- Foot of a dividing head: carries its tilting body on a milling table. 1,500 a year.
- Datum: mid-sole, below the tilt axis; x right, y forward, z up, in mm.
- Body: drum of radius 66.5, 91 wide, axis across at z 100. Its middle band, radius 73, has 60° dovetail flanks, 64 wide at radius 72.5. A flat lies 36 from the axis. Tilt is −10.5° to 92°.
- A nut on the body sweeps radius 78.4, 45 wide.
- Tilt stop: an M6 × 25 cap screw from below at x −37.5, y 16.5, its head seated at z 14.5, runs in a 7 mm slot under the body.
- Tilt index: held on the wall top by an M5 screw at x 39, y −76.5.
- Two 26 mm wedges enter from the right at y −73, z 63 and y 27, z 22. M10 bolts, 3.5 farther from the tilt axis, pull each with 12.5 kN; their heels stop at x 22.5.
- Table: M14 bolts, 16 mm slots and tenons. Foot within 200 × 110.
- A chuck rim dips to z 23 over the front.
- Cut and weight: just over 90 Nm about the tilt axis.
- Coolant; chips fall through the upright spindle.

The body must swing through 102.5° without lifting out. I bore a cradle of radius 66.55 that wraps about 110° of the drum, with undercut lips that hook over the dovetail. The drum's flat, turned down, lets it past the lips.

At this volume a pattern pays, so the base is sand-cast GJL-300, stress relieved before the cradle is machined.

The wedge bores are blind, 22.5 mm deep from the right face, because their floors must stop the heels. The bolts pass through from the left.

The front foot is 17 mm thick, but its nut seat is sunk to 7 mm. An M14 nut and washer stand about 15 mm high; on the full foot they would reach 32 mm and meet the chuck rim at 23. On the sunk seat they reach 22 mm, only 1 mm under the rim, so the front bolt must end level with its nut. The rear nut sits in a pocket under the cradle.

A track of radius 79 and width 47 clears the swinging nut, and a 14 mm hole at its lowest point drains chips. A 16 mm keyway, 4 mm deep, takes the tenons.

The part in CadQuery (millimetres):

```python
"""Base."""

from math import copysign, cos, radians, sin, tan
import cadquery as cq

PITCH = {3: 0.5, 4: 0.7, 5: 0.8, 6: 1, 8: 1.25, 10: 1.5, 12: 1.75}


def polar(r, angle):
    return r * cos(radians(angle)), r * sin(radians(angle))


CENTRE = 100
BASE_W, REAR, WALL_TOP, EDGE = 90, -93, 90, 1.5
TOE, FOOT, SHOULDER_Y, SHOULDER_Z = REAR + 166, 17, 43, 42  # front foot and shoulder
SLOT, KEYWAY_DEEP = 16, 4  # for table bolts and tenons of a 16 T-slot
SLOT_ENDS = (-69.5, 58)
NUT_SEAT_D, NUT_SEAT_Z = 32, 7  # sunk, so that the chuck tilts down clear of an M14 table nut
TENON_YS = (-33, 36)
DRAIN = 14
SCALLOP_R, SCALLOP_Z, SCALLOP_DEEP = 24, 95.5, 21
POCKET_W, POCKET_R = 62, 2
POCKET = [(REAR, FOOT), (-44, FOOT), (-62, 42), (REAR, 53)]  # its roof follows the cradle
SIDE_R = 66.5
BAND = 32
DOVETAIL_ANGLE = 60
FLANK_R = 72.5
LIP_PLAY, LIP_INNER, LIP_R, GROOVE_R, GROOVE_CORNER = 0.05, 67.7, 69.5, 74.5, 1
TRACK_R, TRACK_W = 79, 47  # the nut on the body swings clear in it
STOP_X, STOP_Y, STOP_SEAT, STOP_D, STOP_L = -37.5, 16.5, 14.5, 6, 25  # a screw in the base runs in a slot under the body
BOLT_R = 85.5
WEDGE_R = 82
WEDGE_D = 26
WEDGE_X = 24.5
HEEL_L = 1.8
HEEL_GAP = 0.2
CLAMP_ANGLES = (207, 289)
INDEX_X = 39
INDEX_Y = -76.5


def flank(r):
    """The half width of the dovetail at a radius."""
    return BAND - (FLANK_R - r) / tan(radians(DOVETAIL_ANGLE))


CRADLE_R = SIDE_R + LIP_PLAY
LIP_X = flank(LIP_R) + LIP_PLAY
HALF_CRADLE = [(TRACK_W / 2, TRACK_R), (TRACK_W / 2, GROOVE_R), (flank(GROOVE_R) + LIP_PLAY, GROOVE_R),
               (LIP_X, LIP_R), (LIP_X, LIP_INNER), (BAND, LIP_INNER), (BAND, CRADLE_R), (BASE_W, CRADLE_R), (BASE_W, 0)]
CRADLE = [(-x, r) for x, r in HALF_CRADLE[::-1]] + HALF_CRADLE


def tapped(places, z, d, depth):
    """Tapped holes and their core drillings from height z, downwards if depth is negative."""
    pitch = PITCH[d]
    holes = cq.Workplane("XY", origin=(0, 0, z)).pushPoints(places)
    thread = holes.circle(d / 2).extrude(depth)
    core = (
        cq.Workplane("XY", origin=(0, 0, z))
        .pushPoints(places)
        .circle((d - pitch) / 2)
        .extrude(depth + copysign(2 * pitch, depth))
    )
    return thread.union(core)


BASE_OUTLINE = [(REAR, 0), (TOE, 0), (TOE, FOOT), (SHOULDER_Y, FOOT), (SHOULDER_Y, SHOULDER_Z), (0, SHOULDER_Z), (-SIDE_R / 2, WALL_TOP), (REAR, WALL_TOP)]

base = (
    cq.Workplane("YZ")
    .polyline(BASE_OUTLINE)
    .close()
    .extrude(BASE_W / 2, both=True)
    .edges("(<Y and (not <Z)) or (>Z and |Y)")
    .chamfer(EDGE)
)

cradle = (
    cq.Workplane("XY", origin=(0, 0, CENTRE))
    .polyline(CRADLE)
    .close()
    .revolve(360, (0, 0, 0), (1, 0, 0))
    .edges()
    .filter(lambda e: e.geomType() == "CIRCLE" and abs(e.radius() - GROOVE_R) < 0.01 and abs(e.Center().x) > BAND)
    .fillet(GROOVE_CORNER)
)
base = base.cut(cradle)

scallop = (
    cq.Workplane("XY", origin=(0, REAR, SCALLOP_Z))
    .polyline([(0, 0), (SCALLOP_R + 1, 0), (SCALLOP_R, 1), (SCALLOP_R, SCALLOP_DEEP), (0, SCALLOP_DEEP)])
    .close()
    .revolve(360, (0, 0, 0), (0, 1, 0))
)
base = base.cut(scallop)

pocket = (
    cq.Workplane("YZ")
    .polyline(POCKET)
    .close()
    .extrude(POCKET_W / 2, both=True)
    .edges("not <Y")
    .fillet(POCKET_R)
)
base = base.cut(pocket)

for end, out in zip(SLOT_ENDS, (REAR, TOE)):
    base = base.cut(
        cq.Workplane("XY")
        .center(0, out)
        .slot2D(2 * abs(end - out) + SLOT, SLOT, 90)
        .extrude(FOOT + 1)
    )
nut_seat = (
    cq.Workplane("XY", origin=(0, TOE, NUT_SEAT_Z))
    .slot2D(2 * (TOE - SLOT_ENDS[1]) + NUT_SEAT_D, NUT_SEAT_D, 90)
    .extrude(SHOULDER_Z)
)
keyway = cq.Workplane("XY").box(SLOT, 2 * (TOE - REAR), KEYWAY_DEEP, centered=(True, True, False))
base = base.cut(nut_seat).cut(keyway)

tenons = tapped([(0, y) for y in TENON_YS], KEYWAY_DEEP, 5, 8.5)
drain = cq.Workplane("XY", origin=(0, 0, KEYWAY_DEEP)).circle(DRAIN / 2).extrude(CENTRE - TRACK_R)
stop_head = cq.Workplane("XY").center(STOP_X, STOP_Y).circle(11 / 2).extrude(STOP_SEAT)
stop = tapped([(STOP_X, STOP_Y)], STOP_SEAT, STOP_D, STOP_L + 4)
bolts = (
    cq.Workplane("YZ", origin=(-BASE_W / 2, 0, CENTRE))
    .pushPoints([polar(BOLT_R, a) for a in CLAMP_ANGLES])
    .circle(10.5 / 2)
    .extrude(BASE_W / 2 + WEDGE_X)
)
wedges = (
    cq.Workplane("YZ", origin=(BASE_W / 2, 0, CENTRE))
    .pushPoints([polar(WEDGE_R, a) for a in CLAMP_ANGLES])
    .circle(WEDGE_D / 2)
    .extrude(-(BASE_W / 2 - WEDGE_X + HEEL_L + HEEL_GAP))
)
index = tapped([(INDEX_X, INDEX_Y)], WALL_TOP, 5, -8.5)

for holes in (tenons, drain, stop_head, stop, bolts, wedges, index):
    base = base.cut(holes)

result = base
```
